A draw-out circuit breaker carries its contacts on two moulded bases, and this upright ties their left ends to the frame's 3 mm side plate, whose inner face is 165 mm left of the middle and whose top is 302.5 mm above the floor. From the same datums, on a line 153.5 mm left, the upper base lies on the upright's front with M6 bolts at 240, 278 and 398 mm, the lower base has an ear from 82 to 104 mm high that is screwed on from behind at 93 mm, and a hoist yoke hooks in with a 10 mm pin at 435 mm; two M6 earthing bolts come through the side plate at 188 and 213 mm, 17 mm behind the upright's front, and on the same upright line the side plate has 5 mm holes at 160, 255 and 275 mm, which the upright must match. The contacts push back with 1.5 kN, the hoist lifts half of 50 kg, everything nearer the middle than 140 mm is taken, and 2,000 are needed a year.

The load pushes backward well above the side plate, so I want depth in that direction and little width. A channel 23 mm wide and 32 mm deep in 2.5 mm mild steel does it. If all 1.5 kN acted at the top bolt, 95.5 mm above the plate, the stress would be 143 Nm / 1,108 mm³ = 130 MPa.

A press brake can hardly fold a channel so deep and narrow, because the first flange strikes the punch. It is roll-formed, then a laser cuts the tongue and the slot in the web, and the round holes are drilled. The flanges stop at 108 mm, and only a 14 mm tongue of the web runs on down, so the lower base's ear has room behind it. The tongue is too narrow for a clinch nut: the hole's middle is 7 mm from either edge, and an M6 clinch nut needs about 8.6 mm, or the edges bulge and the nut holds poorly. A wider tongue wouldn't lie flat against the ear, because the bends, 4.5 mm in outside radius, leave only 23 − 2 × 4.5 = 14 mm of flat web. So the tongue gets an M6 weld nut on its front instead, 11 mm across flats, in an 8 mm hole. Above the tongue, the web takes clinch nuts for the M6 screws and an 11 mm hole for the yoke. The outer flange lies flat on the side plate for welding, and zinc plating follows the weld.

The model, in build123d:

```python
"""Left post.

x = 0 is the breaker's middle and z = 0 its floor; y runs backward, and the post's front is y = 340.
The post is drawn on the right, then mirrored to the left."""

import math
from build123d import *

CLEAR = {3: 3.4, 4: 4.5, 5: 5.5, 6: 6.6, 8: 9, 10: 11}
CLINCH = {4: (5.4, 7.9, 2), 5: (6.4, 8.7, 2), 6: (8.7, 11, 4)}  # clinch nuts by thread: hole, outside, height
FRAME_IN = 165
POST_Y, POST_BACK, POST_IN, POST_T, POST_TOP = 340, 372, 142, 2.5, 452
POST_X = (POST_IN + FRAME_IN) / 2
POST_BOLTS, POST_HOLES, POST_EYES = [[(357, z) for z in heights] for heights in ((188, 213), (160, 255, 275), (362,))]
UPPER_BOLT_Z = (240, 278, 398)
LOWER_EAR_Z = 93


def side(x):
    """Sketch in (y, z); it extrudes toward +x."""
    return Plane.YZ.offset(x)


def front(y):
    """Sketch in (x, z); it extrudes toward -y."""
    return Plane.XZ.offset(-y)


def level(z):
    return Plane.XY.offset(z)


def box(u0, u1, v0, v1, radius=0):
    return [(u0, v0, radius), (u1, v0, radius), (u1, v1, radius), (u0, v1, radius)]


def centred(u, v, width, height, radius=0):
    return box(u - width / 2, u + width / 2, v - height / 2, v + height / 2, radius)


def outline(plane, *polygons):
    """Polygons of corners (u, v) or (u, v, radius)."""
    with BuildSketch(plane) as sketch:
        for corners in polygons:
            spots, rounds = [Vector(c[0], c[1]) for c in corners], []
            for k, (corner, spot) in enumerate(zip(corners, spots)):
                radius = corner[2] if len(corner) > 2 else 0
                back, on = (spots[k - 1] - spot).normalized(), (spots[(k + 1) % len(spots)] - spot).normalized()
                half = math.radians(back.get_angle(on)) / 2
                reach = radius / math.tan(half)
                rounds.append([spot + back * reach, spot + (back + on).normalized() * (radius / math.sin(half) - radius), spot + on * reach] if radius else [spot])
            with BuildLine():
                for k, arc in enumerate(rounds):
                    if (arc[0] - rounds[k - 1][-1]).length > 1e-6:
                        Line(rounds[k - 1][-1], arc[0])
                    if len(arc) == 3:
                        ThreePointArc(*arc)
            make_face()
    return sketch.sketch


def discs(plane, places, diameter):
    with BuildSketch(plane) as sketch:
        with Locations(*places):
            Circle(diameter / 2)
    return sketch.sketch


def holes(plane, places, diameter, depth):
    extrude(discs(plane, places, diameter), depth, mode=Mode.SUBTRACT)


def cut(sketch, depth, taper=0):
    extrude(sketch, depth, taper=taper, mode=Mode.SUBTRACT)


def folded(plane, path, thickness, radius=None):
    """The section of a sheet that is bent along its middle line."""
    radius, spots, faces = radius or thickness, [Vector(*p) for p in path], {1: [], -1: []}
    ways = [(b - a).normalized() for a, b in zip(spots, spots[1:])]
    for spot, before, after in zip(spots, [ways[0], *ways], [*ways, ways[-1]]):
        mitre, bend = Vector(-before.Y - after.Y, before.X + after.X) / (1 + before.dot(after)), before.cross(after).Z
        for hand, corners in faces.items():
            corner = spot + mitre * (hand * thickness / 2)
            corners.append((corner.X, corner.Y, 0 if abs(bend) < 1e-9 else radius if bend * hand > 0 else radius + thickness))
    return outline(plane, faces[1] + faces[-1][::-1])


hand = -1

inner, outer, web = POST_IN + POST_T / 2, FRAME_IN - POST_T / 2, POST_Y + POST_T / 2
with BuildPart() as channel:
    extrude(folded(level(108), [(inner, POST_BACK), (inner, web), (outer, web), (outer, POST_BACK)], POST_T, 2), POST_TOP - 108)
    fillet(channel.edges().filter_by(Axis.X).group_by(Axis.Z)[-1].group_by(Axis.Y)[-1], 4)
    back = front(POST_Y + POST_T)
    extrude(outline(back, [(POST_X - 7, 110), (POST_X - 7, 82, 3), (POST_X + 7, 82, 3), (POST_X + 7, 110)]), POST_T)
    holes(back, [(POST_X, 435)], 11, POST_T)  # for the lifting yoke
    cut(outline(back, centred(POST_X, 331, 7, 28, 1)), POST_T)
    holes(back, [(POST_X, LOWER_EAR_Z)], 8, POST_T)  # for a weld nut: the tongue is too narrow for a clinch nut
    holes(back, [(POST_X, z) for z in UPPER_BOLT_Z], CLINCH[6][0], POST_T)
    holes(side(FRAME_IN), POST_BOLTS, CLEAR[6], -POST_T)
    holes(side(FRAME_IN), POST_HOLES + POST_EYES, 5, -POST_T)
    if hand < 0:
        mirror(about=Plane.YZ, mode=Mode.REPLACE)

result = channel.part
```
